Closing a gear case and centring the motor behind it, this part carries three bronze bushes, 9 mm outside and 5 long, at (−8.03, 11.47), (8.45, 10.74) and (0, −10) from the motor axis, as are all places here, seen from behind (the motor's side) with Y up, each under up to 180 N, with their front ends flush with its front face. It drops flush into a recess 57 mm square, 3 deep, corners R3.5, where two 3 mm dowels at ±(24.5, 16) place it, two M3 screws at ±(−25.2, 16) hold it and four M4 screws at (±24.75, ±24.75) pass through. The motor's face has a 44 H7 recess, 2.2 deep, on the motor axis, through which a pinion 8.2 mm across must pass, and notches 7.7 wide and 3 deep that clear the M3 screws' pan heads, 5.6 across and 2.4 high; 20,000 are needed a year, for greased, indoor use.

The recess allows 3 mm of thickness but the bushes need 5. The extra 2 mm becomes a round spigot, 43.97 mm across, that also centres the motor in its 44 mm recess. One feature does both jobs, and it stops 0.2 mm short of the recess floor.

I cast it in A380 and mill the front face, the spigot and the bores, so the bush seats and the spigot share one datum. The plate is 56.6 mm square, 0.2 mm a side smaller than its recess, because the dowels place it and the edges must not. The dowel holes are 3.03 mm.

The bushes sit in full 5 mm of metal. On both sides of the lower bush the spigot is cored out to the plate's 3 mm, which avoids thick spots there. The pinion's hole is 8.5 mm and clears the teeth by 0.15 mm a side.

CAD program (build123d, mm):

```python
"""Bearing plate."""

import math
from build123d import *

FRAME = 60
OFFSET = 10  # output shaft below the motor axis
MOUNT_PCD = 70  # standard face of 60 mm gearheads: four M4
LEAD_IN = 0.3
STOCK = 0.4  # machining stock on die castings
CAST_R, CORE_R = 1, 0.7  # inside corners of the castings
M3_CLEAR = 3.4
M4_CLEAR = 4.5
MOTOR_PINION, FIRST_WHEEL = (0.5, 14, 0.2), (0.5, 42, -0.2)
FIRST_PINION, SECOND_WHEEL = (0.6, 15, 0.3), (0.6, 40, -0.3)
SECOND_PINION, OUTPUT_WHEEL = (0.8, 16, 0.3), (0.8, 40, -0.3)
FIRST_SHAFT_ANGLE = 125  # about the motor axis
BUSH_D = 9
BUSH_L = 5
DOWEL_D = 3
SIDE_X, SIDE_Y, DOWEL_X = 25.2, 16, 24.5  # plate screws and dowels
PLATE_T = 3
PLATE_SEAT, PLATE_SEAT_R, PLATE_PLAY = 57, 3.5, 0.2
SPIGOT_D, SPIGOT_WALL, SPIGOT_PLAY = 44, 2.5, 0.03
PINION_HOLE_D, BUSH_LAND = 8.5, 14
DOWEL_PLAY = 0.03
SPIGOT_H = BUSH_L - PLATE_T


def polar(radius, angle):
    return radius * math.cos(math.radians(angle)), radius * math.sin(math.radians(angle))


def heading(a, b):
    return math.degrees(math.atan2(b[1] - a[1], b[0] - a[0]))


def centres(pinion, wheel):
    return pinion[0] * (pinion[1] + wheel[1]) / 2


def second_axis():
    """The second shaft lies where it meshes with both the first shaft and the output."""
    span, near, far = math.dist(OUTPUT_XY, FIRST_XY), centres(SECOND_PINION, OUTPUT_WHEEL), centres(FIRST_PINION, SECOND_WHEEL)
    swing = math.degrees(math.acos((span**2 + near**2 - far**2) / (2 * span * near)))
    x, y = polar(near, heading(OUTPUT_XY, FIRST_XY) - swing)
    return OUTPUT_XY[0] + x, OUTPUT_XY[1] + y


OUTPUT_XY = (0, -OFFSET)
FIRST_XY = polar(centres(MOTOR_PINION, FIRST_WHEEL), FIRST_SHAFT_ANGLE)
SECOND_XY = second_axis()
MOUNT_HOLES = [polar(MOUNT_PCD / 2, 45 + 90 * k) for k in range(4)]
PLATE_SCREWS = [(-SIDE_X, SIDE_Y), (SIDE_X, -SIDE_Y)]
DOWELS = [(DOWEL_X, SIDE_Y), (-DOWEL_X, -SIDE_Y)]
REAR_BUSHES = [FIRST_XY, SECOND_XY, OUTPUT_XY]


def turned(points):
    """A solid of revolution about Z, from its half section as (diameter, z)."""
    with BuildPart() as solid:
        with BuildSketch(Plane.XZ):
            Polygon([(d / 2, z) for d, z in points], align=None)
        revolve(axis=Axis.Z)
    return solid.part


def bore(d, mouth, floor, lead=LEAD_IN):
    """The room of a flat-bottomed bore, with a lead-in at its mouth."""
    way = math.copysign(1, floor - mouth)
    return turned([(0, mouth), (d + 2 * lead, mouth), (d, mouth + way * lead), (d, floor), (0, floor)])


def at_height(part, z):
    return ShapeList(edge for edge in part.edges() if all(abs(edge.position_at(t).Z - z) < 0.001 for t in (0, 0.5, 1)))


def cored(d, mouth, floor, draft, end_r=0):
    """A drafted core pin or boss, d across at its mouth."""
    with BuildPart() as pin:
        add(turned([(0, mouth), (d, mouth), (d - 2 * abs(floor - mouth) * math.tan(math.radians(draft)), floor), (0, floor)]))
        if end_r:
            fillet(at_height(pin, floor), end_r)
    return pin.part


def plate_casting():
    size, top = PLATE_SEAT - 2 * PLATE_PLAY, BUSH_L + STOCK
    with BuildPart() as plate:
        with BuildSketch(Plane.XY.offset(-STOCK)):
            RectangleRounded(size, size, PLATE_SEAT_R)
        extrude(amount=PLATE_T + 2 * STOCK, taper=2.5)
        add(cored(SPIGOT_D + 2 * STOCK, PLATE_T + STOCK, top, 4))
        fillet(at_height(plate, PLATE_T + STOCK).sort_by(SortBy.LENGTH)[-1], CORE_R)
        with BuildSketch(Plane.XY.offset(top)) as pockets:
            Circle(SPIGOT_D / 2 - SPIGOT_WALL)
            Rectangle(BUSH_LAND, SPIGOT_D, mode=Mode.SUBTRACT)
            with Locations((0, SECOND_XY[1] - BUSH_LAND / 2)):
                Rectangle(SPIGOT_D, SPIGOT_D, align=(Align.CENTER, Align.MIN), mode=Mode.SUBTRACT)
            fillet(pockets.vertices(), 1.5 * CAST_R)
        extrude(amount=-SPIGOT_H - STOCK, taper=7, mode=Mode.SUBTRACT)
        fillet(at_height(plate, PLATE_T), CORE_R)
    return plate.part


with BuildPart() as plate:
    add(plate_casting())
    split(bisect_by=Plane.XY, keep=Keep.TOP)
    spigot = SPIGOT_D - SPIGOT_PLAY
    add(turned([(0, BUSH_L), (spigot - 2 * LEAD_IN, BUSH_L), (spigot, BUSH_L - LEAD_IN), (spigot, PLATE_T), (2 * FRAME, PLATE_T), (2 * FRAME, 2 * BUSH_L), (0, 2 * BUSH_L)]), mode=Mode.SUBTRACT)
    with Locations(REAR_BUSHES):
        add(bore(BUSH_D, BUSH_L, 0), mode=Mode.SUBTRACT)
    add(bore(PINION_HOLE_D, BUSH_L, 0), mode=Mode.SUBTRACT)
    with Locations(MOUNT_HOLES):
        Hole(M4_CLEAR / 2)
    with Locations(PLATE_SCREWS):
        Hole(M3_CLEAR / 2)
    with Locations(DOWELS):
        Hole((DOWEL_D + DOWEL_PLAY) / 2)

result = plate.part
```
